- Ties the brace of a gripper's fixed jaw to the frame. One at each side, 200 a year.
- Datum: the jaw plate's inner face, and the outer back of the frame's side channel.
- Above it: the channel's flat underside, 43 mm wide, with M6 threads at 20, 85 and 150 mm from the jaw plate and 21 mm from the back.
- Beside it: the brace, a 3 mm upright plate 174 mm long, its outer face flush with the channel's back.
- A guide rail's seat begins 184 mm from the jaw plate and must stay clear.
- The brace and jaw plate are welded up before they meet the frame, so the screws must allow for weld error.
- Worst load: 124 N m per side, pulling the far end down from the channel.

If the brace carries the whole 124 N m, the farthest of the three screws pulls 124,000 x 150 / (20² + 85² + 150²) = about 620 N if it stood in line with the brace. It stands 19.5 mm inside the brace's middle, and the foot pries on its free edge, 12 mm beyond the screw, so the pull is 620 x 31.5 / 12 = about 1,630 N. That is still light work for an M6, so three screws are enough. The foot itself bends under 620 x 19.5 = about 12,100 N mm at that screw. A 40 mm length of it, less the 7 mm hole, takes this at about 245 MPa, under the 355 MPa yield of S355.

The foot is a flat laser cutting in 3 mm S355, the same thickness as the brace it is welded to. It measures 170 x 30 mm: long enough for the last screw, and 14 mm short of the rail seat. The holes lie 18 mm from the welded edge, which puts them 21 mm from the channel's back once the brace's own 3 mm is counted.

They are 7 mm for M6, to take up the error of the weld. With no bend or countersink, the same piece turned over serves the other side.

CAD program (FreeCAD, mm):

```python
"""Gusset foot. x runs from the jaw plate's inner face, y from the brace's inner face, 3 mm in from the channel's back."""

import FreeCAD as App
import Part
from FreeCAD import Vector

FRAME_Y = 476
COARSE = {5: 6, 6: 7}  # where the screw's place depends on a weld
GUSSET_T = 3
FOOT_LEN, FOOT_W, FOOT_SCREWS = 170, 30, (20, 85, 150)
RAIL_Y = 217
SEAT_Y = FRAME_Y / 2 - RAIL_Y
FOOT_HOLE_Y = SEAT_Y - GUSSET_T

foot = Part.makeBox(FOOT_LEN, FOOT_W, GUSSET_T)
holes = [Part.makeCylinder(COARSE[6] / 2, GUSSET_T + 2, Vector(x, FOOT_HOLE_Y, -1)) for x in FOOT_SCREWS]

result = foot.cut(holes)
Part.show(result)
```
